- Left foot of a walking tabletop robot, which at times stands on it alone: 20 N, at worst on the toe's edge.
- Datum: middle of the ankle roll axis, which runs along y; x outward, y back, z up, mm.
- It holds the ankle servo, lying flat: case x −10 to 30, y ±20, z ±10, its edges along y rounded 1.5. M2 threads in both y faces at x 20, z ±7 and x 27, z 0. The servo goes in from above.
- Discs of 20 diameter turn at y ±21 to ±25. The ankle's cheeks, radius 12, turn about the axis at y ±24.2 to ±29. A web, x ±12, joins them 21.5 above the axis, with 2 mm blends in the inner corners. The foot rolls 30° tail up and 35° tail down.
- The ankle should be as near the floor as these allow.
- The other foot's axis lies 65 inward; the feet must not touch.
- Smooth table tops, indoors.
- Needed: 200 a year.

The turning cheeks set the height: they reach 12 mm below the axis, so the sole's top is at 12.5 mm and, with 4 mm of sole, the floor at 16.5 mm.

The sole is 102 mm long and 68 mm wide, 23 mm inward and 45 mm outward. That leaves 19 mm between two such feet and supports the servo's tail. On the toe's edge, 20 N act 16 mm beyond the cross slot: 320 N mm on the 36 × 4 mm beside it, or 3.3 MPa. Low rims stiffen both sides.

Two 3.8 mm lugs take the servo's screws. They curve away from the axis at 13.5 mm radius to clear the discs, and flare at the top to guide the servo in. Their tops, 11.5 mm above the axis, clear the ankle's web by 1.1 mm at 30° tail up, and its blends into the cheeks by 0.7 mm. Each is braced by two gussets on its outer side. A pad bears the case from below, and a rib stops its tail. The pad runs out to y ±24, where the lugs stand on it, but is notched back to ±20.2 under the discs, 6 mm to each side of the axis. The discs hang as low as the case: without the notches they would clear the pad by 0.2 mm and rub once the case sits on it. With them, they then have 0.8 mm beside them and 2.3 mm below. The rib rises to 3 mm above the case's bottom and so meets 1.5 mm of the tail's flat; at 1.5 mm, where the case's rounded edge ends, it would meet the tail with its top edge alone.

It prints in PETG flat on its sole, without supports.

The part in build123d (millimetres):

```python
"""Left foot. A rimmed sole with two lugs that hold the ankle roll servo lying flat."""

import math
from build123d import *

SERVO_W = 20
SERVO_H = 40
SERVO_TAIL = 30
CASE_HOLES = [(20, -7), (20, 7), (27, 0)]
M2_CLEAR = 2.4
M2_SINK = 4.4
SOLE = 16.5
FIT = 0.2
EDGE = 0.8
LEAD_IN = 0.7
BAY, BAY_OUT = SERVO_H / 2 + FIT, 24  # cheeks on a servo's case
CHEEK_R = 15
SOLE_T, FOOT_IN, FOOT_OUT, FOOT_SIDE, TOE, TOE_CLIP = 4, 23, 45, 37, 52, 18
HEEL = 50
RIM_W, RIM_H, RIM_BLEND, PAD_Y = 2.5, 2.5, 1.5, 24
LUG_TOP, LUG_FROM, LUG_TO, LUG_CLEAR, LUG_BLEND = 11.5, 15.5, 32, 13.5, 10
GUSSET_X, GUSSET_W, GUSSET_H, GUSSET_L = (16.3, 23.7), 2, 7, 8
TOE_SLOT = (9, 36, 32, 4)  # middle x and y, length, width
TOE_BLEND, FOOT_CORNER = 35, 6
FOOT_STOP = (1.8, 3)  # rib behind the servo's tail: width, height above the case's bottom
PAD_NOTCH = 6  # under the servo's discs, to each side of the axis
X, Y, Z = Vector(1, 0, 0), Vector(0, 1, 0), Vector(0, 0, 1)


def seat(origin, horn, tail):
    """A location on the servo's axis: its origin, the way of its z (the horn's side) and of its x (the tail's, where the servo itself is placed)."""
    return Plane(origin, x_dir=tail, z_dir=horn).location


def case_screws(at, face=BAY_OUT, sides=(1, -1)):
    return [at * Rot(90 - 90 * s, 0, 0) * Pos(x, y, face) for s in sides for x, y in CASE_HOLES]


def sunk_hole():
    """Countersunk M2 clearance hole through one cheek."""
    with BuildPart() as hole:
        with BuildSketch(Plane.XZ):
            Polygon((0, 2), (0, -4.6), (M2_CLEAR / 2, -4.6), (M2_CLEAR / 2, (M2_CLEAR - M2_SINK) / 2), (M2_SINK / 2, 0), (M2_SINK / 2, 2), align=None)
        revolve(axis=Axis.Z)
    return hole.part


SUNK_HOLE = sunk_hole()


def block(x0, x1, y0, y1, z0, z1):
    return Solid.make_box(abs(x1 - x0), abs(y1 - y0), abs(z1 - z0), Plane((min(x0, x1), min(y0, y1), min(z0, z1))))


def corners(sketch, *points):
    """The vertices of a sketch that lie nearest to these points."""
    return [min(sketch.vertices(), key=lambda v: math.dist((v.X, v.Y), p)) for p in points]


def faces_at(part, axis, value):
    return [f for f in part.faces().filter_by(axis) if abs(abs(f.center().dot(axis.direction)) - value) < 0.01]


def bay_mouth(at, start, across=(-CHEEK_R, CHEEK_R)):
    """The lead-in of a bay whose cheeks begin so far from the servo's axis, along the location's x."""
    with BuildPart() as mouth:
        for x, flare in ((start - 2 * LEAD_IN, 2 * LEAD_IN), (start + 2 * LEAD_IN, 0)):
            with BuildSketch(Plane.YZ.offset(x)):
                with Locations((sum(across) / 2, 0)):
                    Rectangle(across[1] - across[0] + 2 * flare, 2 * (BAY + flare))
        loft(ruled=True)
    return at * mouth.part


ROLL_SEAT = seat((0, 0, 0), -Y, -Z)  # its x points down: for the lead-in at the lugs' tops
FOOT_SEAT = {s: seat((0, 0, 0), -Y, X * s) for s in (-1, 1)}

top = SOLE_T - SOLE
with BuildPart() as foot:
    with BuildSketch(Plane.XY.offset(-SOLE)) as plan:
        Polygon((-FOOT_IN, -FOOT_SIDE), (TOE_CLIP - FOOT_IN, -TOE), (FOOT_OUT - TOE_CLIP, -TOE), (FOOT_OUT, -FOOT_SIDE),
                (FOOT_OUT, FOOT_SIDE), (FOOT_OUT - TOE_CLIP, HEEL), (TOE_CLIP - FOOT_IN, HEEL), (-FOOT_IN, FOOT_SIDE), align=None)
        fillet([v for v in plan.vertices() if abs(v.Y) < FOOT_SIDE + 1], FOOT_CORNER)
        fillet(plan.vertices().group_by(Axis.Y)[0] + plan.vertices().group_by(Axis.Y)[-1], TOE_BLEND)
    extrude(amount=SOLE_T + RIM_H)
    fillet(foot.faces().sort_by(Axis.Z)[-1].edges(), EDGE)
    chamfer(foot.faces().sort_by(Axis.Z)[0].edges(), EDGE)
    with BuildSketch(Plane.XZ):
        with Locations((RIM_W - FOOT_IN, top)):
            RectangleRounded(FOOT_IN + FOOT_OUT - 2 * RIM_W, SOLE, RIM_BLEND, align=(Align.MIN, Align.MIN))
    extrude(amount=TOE, both=True, mode=Mode.SUBTRACT)
    add(block(-FOOT_IN + 1, FOOT_OUT - 1, -PAD_Y, PAD_Y, top, -SERVO_W / 2 - FIT))
    add(block(SERVO_TAIL + FIT, SERVO_TAIL + FIT + FOOT_STOP[0], -BAY, BAY, top, FOOT_STOP[1] - SERVO_W / 2))
    with BuildSketch(Plane.XZ.offset(BAY), Plane.XZ.offset(-BAY_OUT)) as lug:
        with BuildLine():
            Polyline((LUG_CLEAR, 0), (LUG_FROM, LUG_TOP), (LUG_TO, LUG_TOP), (LUG_TO, top + LUG_BLEND))
            RadiusArc((LUG_TO, top + LUG_BLEND), (LUG_TO + LUG_BLEND, top), -LUG_BLEND)
            Line((LUG_TO + LUG_BLEND, top), (1, top))
            RadiusArc((1, top), (LUG_CLEAR, 0), -LUG_CLEAR)
        make_face()
        fillet(corners(lug, (LUG_FROM, LUG_TOP), (LUG_TO, LUG_TOP)), 3)
    extrude(amount=BAY_OUT - BAY)
    fillet([e for f in faces_at(foot, Axis.Y, BAY_OUT) for e in f.edges() if e.center().Z > top + RIM_H], EDGE)
    add(bay_mouth(ROLL_SEAT, -LUG_TOP, (-FOOT_OUT, FOOT_OUT)), mode=Mode.SUBTRACT)
    for s in (-1, 1):  # notches in the pad, after the lugs' edges are rounded down to it
        add(block(-PAD_NOTCH, PAD_NOTCH, s * BAY, s * PAD_Y, top, 0), mode=Mode.SUBTRACT)
    with BuildSketch(*[Plane.YZ.offset(x) for x in GUSSET_X]):
        Polygon((BAY_OUT, top), (BAY_OUT + GUSSET_L, top), (BAY_OUT, top + GUSSET_H), align=None)
        mirror(about=Plane.YZ)
    extrude(amount=GUSSET_W / 2, both=True)
    with BuildSketch(Plane.XY.offset(top)):
        with Locations((TOE_SLOT[0], -TOE_SLOT[1]), (TOE_SLOT[0], TOE_SLOT[1])):
            SlotOverall(*TOE_SLOT[2:])
    extrude(amount=-SOLE_T, mode=Mode.SUBTRACT)
    with Locations(*case_screws(FOOT_SEAT[1])):
        add(SUNK_HOLE, mode=Mode.SUBTRACT)

result = foot.part
```
